The face of a delivery robot has a shallow recess that needs a glossy black front round a display and two cameras. Heights are from the recess's lower edge. Its floor is flat for 684 mm, then leans back by 18 degrees over a 20 mm radius and ends 726 mm up. It is 226 mm wide, with 42 mm upper corners. The display, 196 x 560 mm, stands through the floor with its middle 389 mm up. One camera, 90 mm wide, looks out 81 mm up. The other, of the same width, looks out of the leaning part, 17 mm above the bend. Guests touch and wipe the face, and no fixings may show. 300 a year.

Gloss without painting points to black acrylic. A 3 mm sheet is laser-cut, which leaves polished edges, and the top is bent hot over a form, so the whole face is one piece with no joint at the brow. Cutting and bending leave stress in the acrylic, and wiping with alcohol would then crack it from the edges. So the bent panel is annealed at 80 °C for at least two hours, and cooled slowly, before it is bonded. All cutting is done by then, as a later cut would bring new stress.

It is bonded to the recess's floor with a 0.2 mm layer, so no screw shows, and the bend's inner radius is 20.2 mm to keep that layer even. At 220 mm wide it leaves 3 mm each side in the recess, and its upper corners, at 39 mm radius, follow the recess's own.

The display's window is 198 x 562 mm, 1 mm larger all round. The lower camera looks through a slot of 88 x 18 mm that hides its rim. The upper one gets 98 x 17 mm, which starts 8.5 mm above the bend line.

The model, in CadQuery:

```python
"""Black panel, as it stands on the robot: z is the height above the ground, the recess's lower edge lies at z = 256 (sill_z), and the face looks toward -y."""

import math
import cadquery as cq

bond = 0.2
front_y = -255
brow_z = 940
brow_angle = 18
recess_depth = 8
sill_z = 256
panel_t, panel_half, panel_bend, panel_brow = 3, 110, 20, 39
display_w = 196
display_h = 560
display_z = 645
low_window_z = 337
low_window_h = 18
camera_w = 90
window_w = 98


def sin(degrees):
    return math.sin(math.radians(degrees))


def cos(degrees):
    return math.cos(math.radians(degrees))


def tan(degrees):
    return math.tan(math.radians(degrees))


recess_y = front_y + recess_depth


def make_black_panel():
    """Once cut and bent, it is annealed at 80 °C for at least two hours and cooled slowly, then bonded."""
    middle = (recess_y - bond - panel_t / 2, brow_z + (bond + panel_t / 2) * tan(brow_angle / 2))
    length = panel_brow + (panel_bend + panel_t / 2) * tan(brow_angle / 2) + 1
    tip = (middle[0] + length * sin(brow_angle), middle[1] + length * cos(brow_angle))
    across = (panel_t / 2 * cos(brow_angle), panel_t / 2 * sin(brow_angle))
    back = (recess_y - bond, brow_z + bond * tan(brow_angle / 2))
    front = (back[0] - panel_t, brow_z + (bond + panel_t) * tan(brow_angle / 2))

    panel = (
        cq.Workplane("YZ")
        .polyline([
            (back[0], sill_z + 1),
            back,
            (tip[0] + across[0], tip[1] - across[1]),
            (tip[0] - across[0], tip[1] + across[1]),
            front,
            (front[0], sill_z + 1),
        ])
        .close()
        .extrude(panel_half, both=True)
    )
    panel = panel.edges(cq.selectors.NearestToPointSelector((0, *back))).fillet(panel_bend + bond)
    panel = panel.edges(cq.selectors.NearestToPointSelector((0, *front))).fillet(panel_bend + bond + panel_t)
    panel = panel.faces(">Z").edges("not |X").fillet(panel_brow)

    display = (
        cq.Workplane("XZ", origin=(0, back[0], display_z))
        .rect(display_w + 2, display_h + 2)
        .extrude(panel_t)
        .edges("|Y")
        .fillet(3)
    )
    low_window = (
        cq.Workplane("XZ", origin=(0, back[0], low_window_z))
        .slot2D(camera_w - 2, low_window_h)
        .extrude(panel_t)
    )
    # window of the high camera
    high_window = (
        cq.Workplane(cq.Plane((0, *tip), (1, 0, 0), (0, -cos(brow_angle), sin(brow_angle))))
        .center(0, 17 - length)
        .slot2D(window_w, 17)
        .extrude(panel_t, both=True)
    )
    return panel.cut(display).cut(low_window).cut(high_window)


result = make_black_panel()
```
